This vessel keeps 1 mbar around a benchtop concentrator's rotor (sweep 236 mm, down to z −78), with a factor of 4 on 0.101 MPa, ethanol vapour inside and walls up to 75 °C. From its top's centre, z up and y rearward, the lid lands at z 0 on a 5 mm O-ring; a bearing plate (79.9 mm spigot, three M4) seats at z −85 and a closure plate (six M4) at z −122, both on 114 mm circles with 3 mm O-rings; a G3/8 port seals at y 137, z −34; M8 pillars seat at (±124, ±84, −23), M4 hinge screws at (±103.5, 140.5, −14 and −30), an M8 reed switch under (104, −107). A 25 mm heater band, three thermostats and two earth screws mount outside; the shell, 285 mm square inside, seals by foam round the top and needs backing on its rear at x ±66, z −14, where the open lid lands on two buffers 50 mm wide and 10 mm high; 1,500 a year.

The vessel must hold full vacuum with a factor of 4 and carry its neighbours. I cast it in aluminium A356, because a 281 × 281 × 122 mm block for milling weighs 26 kg. The bowl is 254 mm wide and 86 mm deep, with 2° draft and 6 mm walls, and clears the sweep by about 6 mm. As a plain disc, the 7 mm floor sees 1.24 × 0.101 × (124/7)² = 39 MPa against about 160 in temper T6. That is barely 4, so it needs the T6 treatment and a proof test.

The lid's groove is 4 mm deep, so its O-ring is squeezed by 20% when the lid lands. Six ribs on the well give both plates' M4 threads depth, and these threads are blind. The M8 threads stop 6 mm below the top, so no pillar or switch pierces the deck. The bearing plate's seat stands 1 mm proud, so the floor around it stays as cast. PTFE coats the inside and deck; the outside stays bare for heater and earth. The coat must be a resin-bonded PTFE cured at 180 °C at most: sintering plain PTFE near 380 °C would undo the T6 and leave about 80 MPa, a factor of only 2.

The model, in build123d:

```python
"""Chamber."""

from math import cos, radians, sin, tan
from build123d import *

WALL = 3
FOOT_H = 10
PLATE_T = 2
PILLAR_X = 124
PILLAR_Y = 84
PILLAR_L = 118
PILLARS = [(i * PILLAR_X, j * PILLAR_Y) for i in (1, -1) for j in (1, -1)]
BULKHEAD_Z = FOOT_H + PLATE_T + PILLAR_L  # height from the bench, like TAB_Z and DECK_Z: here a wall of the housing parts two tiers of pillars
TAB_Z = BULKHEAD_Z + WALL + PILLAR_L
DECK_Z, DECK_W, DECK_R, DECK_T, CAST_DRAFT = 277, 281, 13, 8, 2
SLOPE = tan(radians(CAST_DRAFT))
BOWL_D, BOWL_H, BOWL_T, BOWL_R, FLOOR_T = 254, 86, 6, 8, 7  # walls and floor
UNDER = -BOWL_H - FLOOR_T  # underside of the floor
SEAL_D = 267
SEAL_GROOVE = (6.4, 4)
SEAT_D, SEAT = 132, 1 - BOWL_H  # raised seat of the bearing plate
WELL_D, WELL_OUT, WELL_END, WELL_PCD = 80, 104, -122, 114
WELL_SEAL_D = 91
WELL_GROOVE = (4, 2.3)
BOSS_D, BOSS_END = 24, TAB_Z + WALL - DECK_Z
PAD_Y, PAD_W, PAD_L, PAD_END = 92, 108, 22, UNDER - 6  # pads for thermostats and earth screws
THERMOSTATS, THERMOSTAT_PITCH, EARTHS = [(k * 36, -PAD_Y) for k in (-1, 0, 1)], 24, [(25, PAD_Y), (-5, PAD_Y)]
THERMOSTAT_SCREWS = [(x + i * THERMOSTAT_PITCH / 2, y) for x, y in THERMOSTATS for i in (-1, 1)]
PORT_Z, PORT_FACE, PORT_SPOT, PORT_RECESS = -34, 137, 29, (21.2, 1.5)  # O-ring 17 x 2, squeezed 25%
PORT_BOSS_Y, PORT_BOSS_T, PORT_BOSS_END = PORT_FACE + 3, 24, PORT_Z - PORT_SPOT / 2 - 2.5  # its face and lower end, as cast
PORT_THREAD = 16.66
LUG_W, LUG_H, LUG_T, LUG_SPOT = 18, 36, 12, 22  # hinge lugs, machined flush with the deck's edge
BACKING_Y, BACKING_W, BACKING_H, BACKING_T = 142.3, 64, 21, 9  # pads that back the shell under the lid's buffers
LID_SWITCH_AT = (104, -107)
REED_BOSS = 17
M3_DEPTH, M4_DEPTH, M8_DEPTH, EARTH_DEPTH = 6.2, 11, 17, 7.5  # of the blind threads
LID_T = 15
PIVOT_Z = LID_T / 2
BUFFER_X = 66
HINGE_X = 103.5
HINGE_HOLES = (-21.5, -37.5)
HINGE_SCREWS = [(i * HINGE_X, PIVOT_Z + z) for i in (1, -1) for z in HINGE_HOLES]
CUT = Mode.SUBTRACT


def rod(d, z0, z1, mode=Mode.ADD):
    with Locations((0, 0, (z0 + z1) / 2)):
        Cylinder(d / 2, abs(z1 - z0), mode=mode)


def slab(w, l, z0, z1, mode=Mode.ADD):
    with Locations((0, 0, (z0 + z1) / 2)):
        Box(w, l, abs(z1 - z0), mode=mode)


def ring(d, bore, z0, z1):
    with BuildPart() as part:
        rod(d, z0, z1)
        rod(bore, z0, z1, CUT)
    return part.part


def drafted(w, l, r, z0, z1, draft):
    """A block with round corners that is w x l at z0 and narrows toward z1."""
    with BuildPart() as part:
        for z, less in ((z0, 0), (z1, abs(z1 - z0) * tan(radians(draft)))):
            with BuildSketch(Plane.XY.offset(z)):
                RectangleRounded(w - 2 * less, l - 2 * less, r - less)
        loft(ruled=True)
    return part.part


def turned(outline):
    """A body of revolution from its corners: (r, z), or (r, z, fillet)."""
    with BuildPart() as part:
        with BuildSketch(Plane.XZ) as section:
            Polygon(*[p[:2] for p in outline], align=None)
            for r, z, *radius in outline:
                if radius:
                    fillet(section.vertices().sort_by_distance((r, z, 0))[0], radius[0])
        revolve(axis=Axis.Z)
    return part.part


def circle(d, count, start=0):
    return [(d / 2 * cos(radians(a := start + k * 360 / count)), d / 2 * sin(radians(a))) for k in range(count)]


CARRIER_SCREWS = circle(WELL_PCD, 3, 30)
WELL_SCREWS = circle(WELL_PCD, 6, 30)


def bowl_radius(z):
    return BOWL_D / 2 + z * SLOPE


def bowl_room(stock):
    """The inside of bowl and well, as cast."""
    core, end = WELL_D / 2 - 1, WELL_END - stock
    return turned([(0, stock), (bowl_radius(stock), stock), (bowl_radius(-BOWL_H), -BOWL_H, BOWL_R), (SEAT_D / 2 + 1, -BOWL_H), (SEAT_D / 2 - stock, SEAT + stock),
                   (core, SEAT + stock), (core + (end - SEAT) * SLOPE, end), (0, end)])


def chamber_casting(stock=0):
    """The chamber's cast form, with stock on the faces that are machined."""
    outer = lambda z: bowl_radius(z) + BOWL_T
    well = lambda z: WELL_OUT / 2 + (z - UNDER) * SLOPE
    with BuildPart() as casting:
        add(drafted(DECK_W, DECK_W, DECK_R, -DECK_T, stock, -CAST_DRAFT))
        add(turned([(0, WELL_END - stock), (well(WELL_END - stock), WELL_END - stock), (well(UNDER), UNDER, 4), (outer(UNDER), UNDER, BOWL_R + BOWL_T),
                    (outer(-DECK_T), -DECK_T, 3), (outer(0) + 5, -DECK_T), (outer(0) + 5, -1), (0, -1)]))
        with PolarLocations(WELL_PCD / 2 - 3.5, len(WELL_SCREWS), 30):  # ribs that take the screws
            add(drafted(22, 15, 7, UNDER + 1, WELL_END - stock, CAST_DRAFT))
        for places, d in ((PILLARS, BOSS_D), ([LID_SWITCH_AT], REED_BOSS)):
            with Locations(*places):
                add(turned([(0, BOSS_END - stock), (d / 2 + (BOSS_END - stock) * SLOPE, BOSS_END - stock), (d / 2, -1), (0, -1)]))
        with Locations((0, PAD_Y), (0, -PAD_Y)):
            add(drafted(PAD_W, PAD_L, 6, UNDER + 1, PAD_END - stock, CAST_DRAFT))
        with Locations((0, PORT_BOSS_Y - PORT_BOSS_T / 2)):
            add(drafted(PORT_SPOT + 12, PORT_BOSS_T, 4, -DECK_T + 1, PORT_BOSS_END, CAST_DRAFT))
        for x, face, w, t, h in ((HINGE_X, DECK_W / 2, LUG_W, LUG_T, LUG_H), (BUFFER_X, BACKING_Y, BACKING_W, BACKING_T, BACKING_H)):
            with Locations((x, face + 1 - t / 2), (-x, face + 1 - t / 2)):
                add(drafted(w, t, 3, -h, stock, -CAST_DRAFT))
        add(bowl_room(stock), mode=CUT)
    return casting.part


with BuildPart() as chamber:
    add(chamber_casting())
    rod(WELL_D, WELL_END, SEAT, CUT)
    add(ring(SEAL_D + SEAL_GROOVE[0], SEAL_D - SEAL_GROOVE[0], -SEAL_GROOVE[1], 0), mode=CUT)
    with Locations((0, 0, WELL_END), (0, 0, SEAT - WELL_GROOVE[1])):
        add(ring(WELL_SEAL_D + WELL_GROOVE[0], WELL_SEAL_D - WELL_GROOVE[0], 0, WELL_GROOVE[1]), mode=CUT)
    with Locations(*CARRIER_SCREWS):
        rod(4, SEAT - M4_DEPTH, SEAT, CUT)
    for places, d, face, depth in ((WELL_SCREWS, 4, WELL_END, M4_DEPTH), ([*PILLARS, LID_SWITCH_AT], 8, BOSS_END, M8_DEPTH), (THERMOSTAT_SCREWS, 3, PAD_END, M3_DEPTH), (EARTHS, 4, PAD_END, EARTH_DEPTH)):
        with Locations(*places):
            rod(d, face, face + depth, CUT)
    with Locations(Location((0, PORT_FACE, PORT_Z), (-90, 0, 0))):
        rod(PORT_SPOT, 0, 5, CUT)
        rod(PORT_RECESS[0], -PORT_RECESS[1], 0, CUT)
        rod(PORT_THREAD, -20, 0, CUT)
    with Locations(Location((0, DECK_W / 2, 0), (-90, 0, 0))):  # land of the gasket, backing pads and hinge lugs
        slab(DECK_W, 2 * DECK_T, 0, 6, CUT)
        slab(DECK_W, 3 * LUG_H, BACKING_Y - DECK_W / 2, 6, CUT)
        with Locations((HINGE_X, 0), (-HINGE_X, 0)):
            slab(LUG_SPOT, 3 * LUG_H, 0, 6, CUT)
        with Locations(*[(x, -z) for x, z in HINGE_SCREWS]):
            rod(4, -LUG_T - 2, 0, CUT)

result = chamber.part
```
